This conductor feeds one breaker pole from a phase bar of a 480 V panelboard, with 30 A at most and an estimated 11 kA peak in a fault. Measured outward from the board's middle and forward from its back, the foot fills a bolted joint from −81 to −75 mm, with a 1/4 in bolt at 104 forward and a 3.2 x 1.2 mm locking tongue at 128; the head lies in a 20 mm wide pocket ending at 63.5 mm, with the pole's terminal on its front face at 227 and a #10-32 screw at 55. It crosses another phase's bar (−12 to −6 mm, front edge at 126), the breaker case starts at 41 mm, conductors of other phases follow at 35 mm pitch, bare phases need 25.4 mm of air, a compressor shakes the board, and 18,000 are used yearly.

I bend this strap from copper, 16 x 6 mm. The 6 mm fills the joint and gives the #10-32 screw seven turns of thread, so the head is tapped and the pocket needs no nut. The 16 mm leaves 2 mm on each side in the pocket. Beside the screw hole (16 − 4.8) x 6 = 67 mm² remain, or 0.45 A/mm² at 30 A.

From the foot the strap climbs at 17° and passes the other phase's bar with 31 mm of air. It then rises straight, 3 mm outside the breaker case, and turns into the pocket. All bends have an inner radius of 8 mm.

Straps of neighbouring phases stand 35 − 16 = 19 mm apart, less than the 25.4 mm that bare metal needs. The strap is therefore coated with epoxy, except at its tinned ends.

In the foot, a 7 mm square hole clears the bolt and a 4 mm round one takes the locking tongue.

The part in build123d (millimetres):

```python
"""Inner strap."""

import math
from build123d import *

SIDES = (1, -1)
UN10_32 = (4.83, 0.794)
CROSS_TOP = 24
PHASE_PITCH = 81
STRAP_T = 6
EARTH_GAP = 26
BAR_W = 76
BAR_Z = (CROSS_TOP + EARTH_GAP, CROSS_TOP + EARTH_GAP + BAR_W)
BUS_BOLT_Z = BAR_Z[1] - 22
BUS_SQUARE = 7
CLIP_Z = BAR_Z[1] + 2
CLIP_HOLE = 4
STRAP_W, STRAP_R, STRAP_FOOT_Z, STRAP_END_X, LINE_SCREW_X = 16, 8, BUS_BOLT_Z - 12, 62.5, 55
POLE_Z = 207
TERMINAL_Y = 20


class Strip(BaseSketchObject):
    """The section of bent sheet: t thick about a centre line through points, with inner radius r."""

    def __init__(self, points, t, r=None, mode=Mode.ADD):
        points, edges, ends = [Vector(p) for p in points], [], []
        ways = [(b - a).normalized() for a, b in zip(points, points[1:])]
        for side in SIDES:
            across = [Vector(-w.Y, w.X) * (side * t / 2) for w in ways]
            at = points[0] + across[0]
            for k, corner in enumerate(points[1:-1]):
                setback = ((r or t) + t / 2) * math.tan(math.radians(ways[k].get_angle(ways[k + 1])) / 2)
                start, end = corner - ways[k] * setback + across[k], corner + ways[k + 1] * setback + across[k + 1]
                edges += [Edge.make_line(at, start), Edge.make_tangent_arc(start, ways[k], end)]
                at = end
            edges.append(Edge.make_line(at, points[-1] + across[-1]))
            ends.append((points[0] + across[0], points[-1] + across[-1]))
        face = Face(Wire.combine(edges + [Edge.make_line(a, b) for a, b in zip(*ends)])[0])
        super().__init__(face if face.normal_at().Z > 0 else -face, mode=mode)


STRAP_TOP = POLE_Z + TERMINAL_Y


def strap_line(knees, head_x):
    """A strap's centre line (x, z): up from its bar, by way of its knees, to the line terminal of a right-hand pole."""
    top = STRAP_TOP - STRAP_T / 2
    return [(knees[0][0], STRAP_FOOT_Z), *knees, (head_x, top), (STRAP_END_X, top)]


INNER_STRAP = strap_line([(STRAP_T / 2 - PHASE_PITCH, CLIP_Z + 14), (35, CLIP_Z + 48)], 35)
line = INNER_STRAP

foot_x, top = line[0][0], line[-1][1]
with BuildPart() as bar:
    with BuildSketch(Plane.XZ):
        Strip(line, STRAP_T, STRAP_R)
    extrude(amount=STRAP_W / 2, both=True)
    with BuildSketch(Plane.YZ.offset(foot_x)):
        with Locations((0, BUS_BOLT_Z)):
            Rectangle(BUS_SQUARE, BUS_SQUARE)
        with Locations((0, CLIP_Z)):
            Circle(CLIP_HOLE / 2)
    extrude(amount=STRAP_T / 2, both=True, mode=Mode.SUBTRACT)
    with Locations((LINE_SCREW_X, 0, top)):
        Hole(UN10_32[0] / 2, STRAP_T / 2)

result = bar.part
```
